Closes the back of a robot hand over its control board. Dealers take it off for service. 600 a year.

Datum: x from the hand's centre toward the little finger, y toward the back, z toward the fingertips, in mm.
- Palm frame: y −1.5 to 2.5, side edges at x ±39 from z 86 to 102, tapering to ±13 at the collar, with M2 threads at y 0.5, z 92. Between the finger drives it has ribs up to y 3.5.
- Wrist collar: top at z 27.5, 45.5 diameter, with two pockets 4 wide and 1.1 deep at x ±8.5, y 11.2.
- Palm shell: meets the cover at y −3; it is 83 wide at z 88.
- Four finger drives, 11 wide, with backs at y 13.5. Their knuckles are at x ±10.5 and ±31.5, z 118 to 123. They fan out by 1.5° and 5°, and have side ribs, 17.4 wide and up to y 8, that end 13.7 short of the knuckles.
- Board: z 49 to 98, 54 wide; its plugs reach y 17.9. Dust from the knuckles must not get to it.
- Thumb boot: four 2.4 mm rubber studs on the thumb's side, at about z 41, 52, 64 and 75.
- Load: handling and knocks.

A closed, curved shell with catches and inner walls, 600 times a year, suits injection moulding. PC-ABS is tough enough for knocks and for catches that flex.

The wall is 1.5 mm. Two tapering arms at the wrist end carry 0.8 mm barbs that drop into the collar's pockets, so only two countersunk M2 screws are needed, one in each side. The barbs' holding faces slope at 45°, so that the cover comes off for service. At only 5° off square to the pull they would lock in the pockets, since plastic on aluminium, with a friction of 0.3, holds up to about 17°. Lifting each arm by 0.8 mm takes about 3 N, so with the screws out the two barbs let go at a pull of some 10 N. Ribs inside stand within about 0.1 mm of the frame's edges. The widest, 7 mm, lie behind the screws, so tightening does not bend the wall.

A cross wall, 0.9 mm thick at its free edge and about 1.3 mm at its root, screens the board's room from the knuckles. It is notched round the four drives with 0.2 mm of gap at their backs and up to 0.4 mm at their sides, and a 0.6 mm fillet joins it to the cover. Beside each drive its foot stands 1.2 mm off the frame. This holds back lint and coarse grit, but fine dust still gets to the board, so the wall alone misses the brief. Seals in these gaps would not cure that, as the frame lets dust through too, at its slots for the drives' nuts and its window for the leads. The board's designer is therefore asked for a 0.05 mm coat of acrylic lacquer, with the sockets masked, so that dust settles on the lacquer and not on the circuits. The cover has room for it as it is.

Everything draws toward the open rim: inner ribs have 0.7° of draft, and edges where the mould halves shut have 3.5°. The screw holes and the four 2.5 mm stud holes point sideways, so they are drilled afterwards in a jig, which saves slides.

CAD program (FreeCAD, mm):

```python
"""Back cover."""

import math

import FreeCAD as App
import Part
from FreeCAD import Vector

COLLAR_D = 45.5
COLLAR_TOP = 27.5
FINGER_PITCH = 21
FINGERS = {"index": (-1.5 * FINGER_PITCH, 118, -5, 61), "middle": (-0.5 * FINGER_PITCH, 123, -1.5, 68),
           "ring": (0.5 * FINGER_PITCH, 122, 1.5, 49), "little": (1.5 * FINGER_PITCH, 120, 5, 6)}
KNUCKLE_Y = 8
HOUSING_W = 11
HOUSING_HALF = 5.5
FRAME_BACK = KNUCKLE_Y - HOUSING_HALF
FRAME_RIB = 1
FRAME_EDGE = [(13, COLLAR_TOP), (18, 32), (28, 46), (34, 60), (39, 86), (39, 102)]
PALM_W, PARTING, RIM = 83, -3, 0.05  # the covers meet at y = PARTING, each stopping RIM short of it
WALL = 1.5
PALM_ROWS = [(z, x0, x1, y0, y1, n, PARTING) for z, x0, x1, y0, y1, n in [
    (26, -20.5, 21, -21, 22, (2.2, 2)), (32, -26.5, 24.5, -21, 22.5, (2.5, 2.1)), (40, -32, 30, -20, 22.5, (3.2, 2.3)),
    (50, -36, 35, -18.5, 22.3, (4, 2.6)), (62, -39, 38.7, -17, 22, (4.2, 2.9)), (76, -40.8, 40.8, -16.5, 21.6, (4.4, 3.1)),
    (88, -PALM_W / 2, PALM_W / 2, -16.5, 21.2, (4.5, 3.3)), (100, -PALM_W / 2, PALM_W / 2, -16, 20.6, (4.6, 3.6)),
    (107, -41.4, 41.4, -13.5, 20.2, (5, 3.9)), (114, -41.2, 41.2, -10, 19.6, (5.4, 4)), (124, -40.8, 40.8, -9, 18.6, (5.5, 4))]]
COVER_WAVE = (-0.5, 3.5, 6.7)
COVER_FROM = 27.6
EDGE_DRAFT, SHUT_OFF = 0.7, 3.5  # draft of the covers' edges, and of those along which the halves of a mould shut
COVER_SCREW = (0.5, 92)
COVER_RIBS = [(20.5, 35.5, 1), (*FRAME_EDGE[3], 1), (FRAME_EDGE[4][0], COVER_SCREW[1] + 3.5, 7)]
CATCH, CATCH_W, CATCH_T, BARB, CATCH_HOLE_D = (8.5, 11.2), 2.4, 1, 0.8, 4  # two catches hold its wrist end to the wrist collar
CATCH_HOOK, CATCH_ROOT = CATCH[1] + math.sqrt(CATCH_HOLE_D ** 2 - CATCH_W ** 2) / 2 - 0.1, 20
KNUCKLE_WALL_AT, KNUCKLE_WALL_T, KNUCKLE_WALL_GAP = -12.9, 0.9, 0.2
KNUCKLE_WALL_BEND, KNUCKLE_WALL_ROOT = 2.5, 0.6  # radii of its bends, and of the fillet in which it meets the cover
SEAM_Y, SEAM_STEP = 6.5, 0.3  # the line down the little finger's side of the back cover
BOOT_LINES = [(31.5, 0, -8, 82, -3, -3, 0.95, 2.5), (30, 0, 1, 83, -2, 4, 0.82, 1.9), (30, 0.5, 9.5, 79.5, 0, 19, 0.68, 1.5),
              (30, 1, 11.5, 62, 1, 16, 0.66, 1.3), (29, 2, 12, 46, 0, 15, 0.68, 1.4), (28, 3.5, 8, 36, 1, 9, 0.82, 1.8),
              (28, 3.5, -1, 35.5, -1, 3, 0.95, 2.6), (31, 2.5, -13, 38, -1, 3, 0.95, 3.6), (34, 1, -24.5, 42, 2, 4, 0.95, 4.2),
              (35, 0, -29.5, 58, 2, 4, 0.95, 4.3), (36, 0, -30.5, 75, 0, 2, 0.97, 4.2), (34, 0, -22, 81, -2, -1, 0.97, 3.3)]
BOOT_WAY = Vector(math.cos(math.radians(225)), math.sin(math.radians(225)), 0)  # the way in which it leaves the palm, in x and y
BOOT_COLLAR_W = 3
STUD_LINES = range(24, 32, 2)
STUD_HOLE_D = 2.5
LEFT = Vector(-1, 0, 0)
BACK = Vector(0, 1, 0)
UP = Vector(0, 0, 1)
SINK_D = {2: 4.5, 2.5: 5.6}


def spline(points, first, last):
    """The cubic spline that passes points at parameters 0, 1, 2 and so on, with the given end derivatives."""
    end = len(points) - 1
    slopes = [first, *(Vector() for _ in range(end - 1)), last]
    for _ in range(40):  # each round brings the slopes at least twice as close to an even curvature
        for i in range(1, end):
            slopes[i] = ((points[i + 1] - points[i - 1]) * 3 - slopes[i - 1] - slopes[i + 1]) * 0.25
    inner = [points[i] * 2 - points[i + 1] + (slopes[i] * 2 + slopes[i + 1]) * (1 / 3) for i in range(1, end)]
    poles = [points[0], points[0] + first * (1 / 3), *inner, points[-1] - last * (1 / 3), points[-1]]
    curve = Part.BSplineCurve()
    curve.buildFromPolesMultsKnots(poles, [4] + [1] * (end - 1) + [4], [float(k) for k in range(end + 1)], False, 3)
    return curve.toShape()


def section(z, x0, x1, y0, y1, n, mid, slope):
    """The outline at height z: x0 to x1 wide at y = mid, y0 to y1 deep. n: 2 an ellipse, 3 full; (back, front)."""
    x, half, edges = (x0 + x1) / 2, (x1 - x0) / 2, []
    for high, power in zip((y1 - mid, y0 - mid), n):
        lean = min(slope * abs(high), 0.6 * half)
        turns = [k * math.pi / 400 for k in range(401)]
        rise = [abs(math.sin(t)) ** (2 / power) if 0 < k < 400 else 0 for k, t in enumerate(turns)]
        fine = [Vector(x + (half - lean * r) * math.copysign(abs(math.cos(t)) ** (2 / power), math.cos(t)), mid + high * r, z)
                for t, r in zip(turns, rise)]
        run = [0]
        for a, b in zip(fine, fine[1:]):
            run.append(run[-1] + (b - a).Length)
        points = [fine[0]]
        for k in range(1, 12):
            s = run[-1] * k / 12
            i = max(j for j, length in enumerate(run) if length <= s)
            points.append(fine[i] + (fine[i + 1] - fine[i]) * ((s - run[i]) / (run[i + 1] - run[i])))
        points.append(fine[-1])
        ways = [Vector(-lean, way * high, 0).normalize() * (run[-1] / 12) for way in (1, -1)]
        edges.append(spline(points, *ways))
    return Part.Wire(edges)


def even(rows):
    """Rows at even steps, on curves that pass through the given ones and never overshoot them."""
    flat = [(*r[:5], *r[5], r[6]) for r in rows]
    steps = [math.hypot(b[0] - a[0], max(abs(v - u) for u, v in zip(a[1:5], b[1:5]))) for a, b in zip(flat, flat[1:])]
    rates = [[(v - u) / h for u, v in zip(a, b)] for a, b, h in zip(flat, flat[1:], steps)]
    slopes = [rates[0], *([2 * p * q / (p + q) if p * q > 0 else 0 for p, q in zip(a, b)] for a, b in zip(rates, rates[1:])), rates[-1]]
    out, count = [], 24
    for i in range(count):
        s, k = i * sum(steps) / (count - 1), 0
        while k < len(steps) - 1 and s > steps[k]:
            s, k = s - steps[k], k + 1
        t, h = s / steps[k], steps[k]
        r = [(1 + 2 * t) * (1 - t) ** 2 * a + t * (1 - t) ** 2 * h * p + t * t * (3 - 2 * t) * b + t * t * (t - 1) * h * q
             for a, b, p, q in zip(flat[k], flat[k + 1], slopes[k], slopes[k + 1])]
        out.append((*r[:5], (r[5], r[6]), r[7]))
    return out


def neighbours(rows):
    """The rows before and after each row."""
    return [(rows[max(k - 1, 0)], rows[min(k + 1, len(rows) - 1)]) for k in range(len(rows))]


def palm(wall=0.0, draft=1.5):
    """The palm inside its covers' outer faces; with wall, moved in by that much."""
    rows = PALM_ROWS
    if wall:
        rows = [(r[0], *(r[i] + wall * math.hypot(1, (b[i] - a[i]) / (b[0] - a[0])) * (1 if i % 2 else -1) for i in range(1, 5)), *r[5:])
                for r, (a, b) in zip(rows, neighbours(rows))]
    rows = even(rows)
    steep = [min(math.hypot(1, max(abs(b[1] - a[1]), abs(b[2] - a[2])) / (b[0] - a[0])), 4) for a, b in neighbours(rows)]
    wires = [section(*r, math.tan(math.radians(draft)) * s) for r, s in zip(rows, steep)]
    return Part.makeLoft(wires, True, False, False, 8)


def prism(points, way):
    """A polygon drawn out along way."""
    return Part.Face(Part.makePolygon([*points, points[0]])).extrude(way)


def surface_hit(shape, start, way):
    """Where a ray from outside first meets the shape, and the shape's normal there."""
    ray = Part.makeLine(start, start + way * 200)
    vertex = min(shape.common(ray).Vertexes, key=lambda v: v.Point.distanceToPoint(start))
    face = min(shape.Faces, key=lambda f: f.distToShape(vertex)[0])
    return vertex.Point, face.normalAt(*face.Surface.parameter(vertex.Point))


def bore(at, along, d, depth, sink=0):
    """A hole from its mouth inward. sink: diameter of its 90 degree mouth."""
    start = at - along * 0.6
    hole = Part.makeCylinder(d / 2, depth + 0.6, start, along)
    if sink:
        hole = hole.multiFuse([Part.makeCylinder(sink / 2, 0.6, start, along),
                               Part.makeCone(sink / 2, d / 2, (sink - d) / 2, at, along)])
    return hole


def knuckle(finger):
    """The place of a finger's drive housing."""
    x, z, fan, _ = FINGERS[finger]
    return App.Placement(Vector(x, KNUCKLE_Y, z), App.Rotation(BACK, fan))


def on_frame(finger, along, beside=0):
    """Where a point of a drive housing lies on the frame, at the front edge of the knuckle wall."""
    point = knuckle(finger).multVec(Vector(beside, 0, along))
    return Vector(point.x, FRAME_BACK + FRAME_RIB + KNUCKLE_WALL_GAP, point.z)


def back_zone():
    """What the cover keeps of the palm: from the collar up to an edge that runs in waves under the knuckles. Both edges have draft."""
    at_knuckles, between, at_sides = COVER_WAVE
    knuckles = [(x, z) for x, z, _, _ in FINGERS.values()]
    points = [(-60, knuckles[0][1] - at_sides), (-39.5, knuckles[0][1] - at_sides)]
    for (x, z), (next_x, next_z) in zip(knuckles, knuckles[1:]):
        points += [(x, z - at_knuckles), ((x + next_x) / 2, (z + next_z) / 2 - between)]
    points += [(knuckles[-1][0], knuckles[-1][1] - at_knuckles), (39.5, knuckles[-1][1] - at_sides), (60, knuckles[-1][1] - at_sides)]
    y = PARTING + RIM
    points = [Vector(x, y, z) for x, z in points]
    edges = []
    for a, b in zip(points[1:-2], points[2:-1]):
        reach = Vector(0.4 * (b.x - a.x), 0, 0)
        wave = Part.BezierCurve()
        wave.setPoles([a, a + reach, b - reach, b])
        edges.append(wave.toShape())
    corners = [points[-2], points[-1], Vector(60, y, 0), Vector(-60, y, 0), points[0], points[1]]
    edges += [Part.makeLine(a, b) for a, b in zip(corners, corners[1:])]
    below_knuckles = Part.Face(Part.Wire(edges)).extrude(Vector(0, 40, -40 * math.tan(math.radians(SHUT_OFF))))
    above_collar = prism([Vector(-70, y, COVER_FROM), Vector(70, y, COVER_FROM), Vector(70, y, 140), Vector(-70, y, 140)],
                         Vector(0, 40, 40 * math.tan(math.radians(EDGE_DRAFT))))
    return below_knuckles.common(above_collar)


def catch_wedge(side):
    """All between the flanks of a catch, which is CATCH_W wide at its hook and widens toward its root."""
    ends = [(CATCH_W / 2 + (y - CATCH_HOOK) * math.tan(math.radians(SHUT_OFF)), y) for y in (PARTING, COLLAR_D / 2)]
    return prism([Vector(side * CATCH[0] + way * half, y, COLLAR_TOP - 4) for way in (1, -1) for half, y in ends[::way]], UP * 8)


def cover_catches():
    """Two tapering arms that run just above the wrist collar, each with a barb that drops into a pocket in it."""
    hook, low = CATCH_HOOK, COVER_FROM + 0.35
    # The holding face slopes at 45 degrees, so that a pull on the cover lifts the barb out of its pocket
    side_view = [(hook - 2.6, low - 0.1), (hook - BARB - 0.4, COLLAR_TOP - BARB), (hook - BARB, COLLAR_TOP - BARB),
                 (hook + low - 0.1 - COLLAR_TOP, low - 0.1),
                 (CATCH_ROOT, low), (CATCH_ROOT, low + CATCH_T), (hook - 2.6, low + CATCH_T - 0.2)]
    arms = prism([Vector(-PALM_W / 2, y, z) for y, z in side_view], Vector(PALM_W, 0, 0))
    return [arms.common(catch_wedge(side)) for side in (1, -1)]


def wall_outline(line, half):
    """The outline of a wall that runs along a line with rounded bends, half its thickness to either side."""
    ways = [(b - a).normalize() for a, b in zip(line, line[1:])]
    outs = [Vector(-way.z, 0, way.x) for way in ways]
    sides = []
    for away in (half, -half):
        run = [(line[0] + outs[0] * away,)]
        for p, a, b, m, n in zip(line[1:-1], ways, ways[1:], outs, outs[1:]):
            turn = a.getAngle(b) / 2
            back = KNUCKLE_WALL_BEND * math.tan(turn)
            middle = p + (b - a).normalize() * (KNUCKLE_WALL_BEND / math.cos(turn) - KNUCKLE_WALL_BEND)
            run.append((p - a * back + m * away, middle + (m + n).normalize() * away, p + b * back + n * away))
        run.append((line[-1] + outs[-1] * away,))
        sides.append(run)
    outline = sides[0] + [bend[::-1] for bend in reversed(sides[1])]
    edges = []
    for a, b in zip(outline, outline[1:] + outline[:1]):
        if len(a) == 3:
            edges.append(Part.Arc(*a).toShape())
        edges.append(Part.makeLine(a[-1], b[0]))
    return Part.Wire(edges)


def knuckle_wall():
    """It ends just short of the frame's ribs, runs square across each finger, and is notched for the drives' housings."""
    spots = [on_frame(finger, KNUCKLE_WALL_AT, side * 9) for finger in FINGERS for side in (-1, 1)]
    line = [on_frame("index", KNUCKLE_WALL_AT, -FINGER_PITCH), *spots[1:-1], on_frame("little", KNUCKLE_WALL_AT, FINGER_PITCH)]
    front = wall_outline(line, KNUCKLE_WALL_T / 2)
    root = wall_outline(line, KNUCKLE_WALL_T / 2 + 20 * math.tan(math.radians(EDGE_DRAFT))).translated(BACK * 20)
    wall = Part.makeLoft([front, root], True, True)
    half, top = HOUSING_W / 2 + KNUCKLE_WALL_GAP, HOUSING_HALF + KNUCKLE_WALL_GAP
    notch = prism([Vector(x, y, KNUCKLE_WALL_AT - 2) for x, y in
                   [(-half - 0.2, -6), (half + 0.2, -6), (half, top), (-half, top)]], UP * 4)
    for finger in FINGERS:
        wall = wall.cut(notch.transformed(knuckle(finger).toMatrix()))
    return wall.removeSplitter()


def cover_rib(x0, x1, z0, z1):
    """A rib from the parting to the back, with draft."""
    wires = []
    for y, grow in ((PARTING, 0), (PARTING + 25, 25 * math.tan(math.radians(EDGE_DRAFT)))):
        a, b, c, d = x0 - grow, x1 + grow, z0 - grow, z1 + grow
        wires.append(Part.makePolygon([Vector(a, y, c), Vector(b, y, c), Vector(b, y, d), Vector(a, y, d), Vector(a, y, c)]))
    return Part.makeLoft(wires, True, True)


def back_room():
    """The room in the back cover, between its ribs and its knuckle wall."""
    room = palm(WALL).cut(knuckle_wall()).removeSplitter()
    back = max(room.Faces, key=lambda f: f.Area)
    outer = back.OuterWire
    room = room.makeFillet(KNUCKLE_WALL_ROOT, [e for w in back.Wires if not w.isSame(outer) for e in w.Edges])
    ribs = []
    for x, top, width in COVER_RIBS:
        for side in (1, -1):
            middle = side * (x + 0.12 + 5)
            ribs.append(cover_rib(middle - 5, middle + 5, top - width, top))
    return room.cut(ribs).removeSplitter()


def back_outside(whole):
    """The seam is a step, behind which the side runs on along the draw until it meets the back."""
    hits = [surface_hit(whole, Vector(PALM_W, SEAM_Y, z), LEFT) for z in range(27, 120, 4)]
    line = [Vector(point.x - SEAM_STEP / normal.x, SEAM_Y, point.z) for point, normal in hits]
    seam = Part.BSplineCurve()
    seam.interpolate(line)
    corners = [line[-1], Vector(PALM_W, SEAM_Y, line[-1].z), Vector(PALM_W, SEAM_Y, line[0].z), line[0]]
    edges = [seam.toShape(), *(Part.makeLine(a, b) for a, b in zip(corners, corners[1:]))]
    beside = Part.Face(Part.Wire(edges)).extrude(Vector(-math.tan(math.radians(EDGE_DRAFT)), 1, 0) * 8)
    return whole.common(back_zone()).cut(beside).removeSplitter()


BOOT_STEPS = 3  # points on a ring, from one of BOOT_LINES to the next


def boot_lines():
    """BOOT_LINES and the lines between them."""
    count, lines = len(BOOT_LINES), []
    for k in range(count * BOOT_STEPS):
        t, near = k % BOOT_STEPS / BOOT_STEPS, [BOOT_LINES[(k // BOOT_STEPS + i) % count] for i in (-1, 0, 1, 2)]
        lines.append([b + t * (c - a + t * (2 * a - 5 * b + 4 * c - d + t * (3 * (b - c) + d - a))) / 2
                      for a, b, c, d in zip(*near)])
    return lines


def boot_outline(out):
    """Where the folds end on the palm, seen against BOOT_WAY and widened by out."""
    across = UP.cross(BOOT_WAY)
    spots = [across * a + UP * z for _, _, a, z, *_ in boot_lines()]
    return [p + BOOT_WAY.cross(spots[(k + 1) % len(spots)] - spots[k - 1]).normalize() * out for k, p in enumerate(spots)]


def stud_holes(whole):
    """Square to the cover, under the middle of the boot's collar."""
    outline = boot_outline(BOOT_COLLAR_W / 2)
    hits = [surface_hit(whole, outline[k] + BOOT_WAY * 80, BOOT_WAY * -1) for k in STUD_LINES]
    return [bore(point, normal * -1, STUD_HOLE_D, WALL + 0.5) for point, normal in hits]


whole_palm = palm()
cover_holes = [bore(Vector(side * 41.4, *COVER_SCREW), Vector(-side, 0, 0), 2.2, 2.6, sink=SINK_D[2]) for side in (1, -1)]

cover = back_outside(whole_palm).cut(back_room()).removeSplitter()
cover = cover.multiFuse(cover_catches()).removeSplitter()
for hole in cover_holes + stud_holes(whole_palm):
    cover = cover.cut(hole)

result = cover.removeSplitter()
Part.show(result)
```
